A 12 g rod aerial has to hang from a drone's carbon arm tube, 27.9 mm in diameter, and keep its direction through vibration and repeated folding of the arm; 6,000 holders are needed a year. From the tube's axis, the aerial's mounting face lies 21 mm to one side and its brass M3 insert, 6 mm deep, 21 mm below. On the tube's other side, level with the axis and in the same cross-section, is a 3.3 mm hole for a blind rivet, and on the aerial's side, 16 mm further along the tube, its lead comes out through a grommet 6 mm wide.

One screw can do both jobs here. The clip is a collar with a 28 mm bore and 2 mm wall, slit 1.5 mm wide at the bottom. An M3 x 30 screw enters one ear, crosses the slit, runs through a 9 mm boss and ends 5 mm deep in the aerial's insert. Tightening it closes the collar and pulls the aerial onto the boss, so no nut is needed. Only the screw's tension keeps the aerial from turning about it. Shaken at 10 g, the aerial pulls with 1.2 N some 31 mm below the screw, or 37 N mm; with a friction of 0.2 at the boss's mean radius of 3 mm, about 60 N of tension holds that, far less than a tightened M3 screw gives. A medium thread lock in the insert keeps the screw from shaking loose.

Friction alone might let the clip creep round the tube. A flat with a 3.3 mm hole takes the rivet, which fixes the angle. The collar is 18 mm long, so its end stays 4 mm from the grommet. Glass-filled nylon is stiff enough to hold the clamp load, and moulding forms ears, boss and rivet seat together.

The model, in CadQuery:

```python
"""Aerial clip. A slit collar about x; its screw also holds the aerial, on the +y side."""

import math
import cadquery as cq

M3_CLEAR = 3.4
LEAD_IN = 0.5
ARM_BORE = 28
RIVET_HOLE = 3.3
RIVET_SEAT = 16
SLIT = 1.5
SPOT_D = 7.6
AERIAL_CLIP_W = 18
AERIAL_SCREW_Z = -21
AERIAL_SEAT = 4
AERIAL_Y = 21

half, r = AERIAL_CLIP_W / 2, ARM_BORE / 2
lug_bottom, lug_top = AERIAL_SCREW_Z - 5, -12

collar = cq.Workplane("YZ", origin=(-half, 0, 0)).circle(r + 2).extrude(AERIAL_CLIP_W)
lug = (
    cq.Workplane("XZ", origin=(0, 0, (lug_bottom + lug_top) / 2))
    .placeSketch(cq.Sketch().rect(11, lug_top - lug_bottom).vertices().fillet(2))
    .extrude(6, taper=1)
)
aerial_boss = (
    cq.Workplane("ZX", origin=(0, 6, AERIAL_SCREW_Z))
    .circle(9 / 2)
    .extrude(AERIAL_Y - 6, taper=1)
)
rivet_boss = (
    cq.Workplane("XZ", origin=(0, 3 - RIVET_SEAT, 0))
    .circle((SPOT_D + 1) / 2)
    .extrude(3, taper=3)
)

# What the bore takes away, with the lead-in chamfer at its mouth.
bore = (
    cq.Workplane("XY")
    .polyline([(-half, 0), (-half, r + LEAD_IN), (-half + LEAD_IN, r), (half, r), (half, 0)])
    .close()
    .revolve(360, (0, 0, 0), (1, 0, 0))
)
rivet_hole = cq.Workplane("XZ").circle(RIVET_HOLE / 2).extrude(RIVET_SEAT)
slit = cq.Workplane("XY", origin=(0, 0, AERIAL_SCREW_Z - 6)).box(
    AERIAL_CLIP_W, SLIT, 6 - AERIAL_SCREW_Z, centered=(True, True, False)
)
screw_hole = cq.Workplane("XZ", origin=(0, 0, AERIAL_SCREW_Z)).circle(M3_CLEAR / 2).extrude(6)
screw_seat = (
    cq.Workplane("XZ", origin=(0, -AERIAL_SEAT, AERIAL_SCREW_Z))
    .circle(SPOT_D / 2)
    .extrude(6 - AERIAL_SEAT)
)
aerial_hole = (
    cq.Workplane("XZ", origin=(0, AERIAL_Y, AERIAL_SCREW_Z))
    .circle((M3_CLEAR + 0.3) / 2)
    .extrude(AERIAL_Y, taper=0.55)
)

result = (
    collar.union(lug)
    .union(lug.mirror("XZ"))
    .union(aerial_boss)
    .union(rivet_boss)
    .cut(bore)
    .cut(rivet_hole)
    .cut(slit)
    .cut(screw_hole)
    .cut(screw_seat)
    .cut(aerial_hole)
)
```
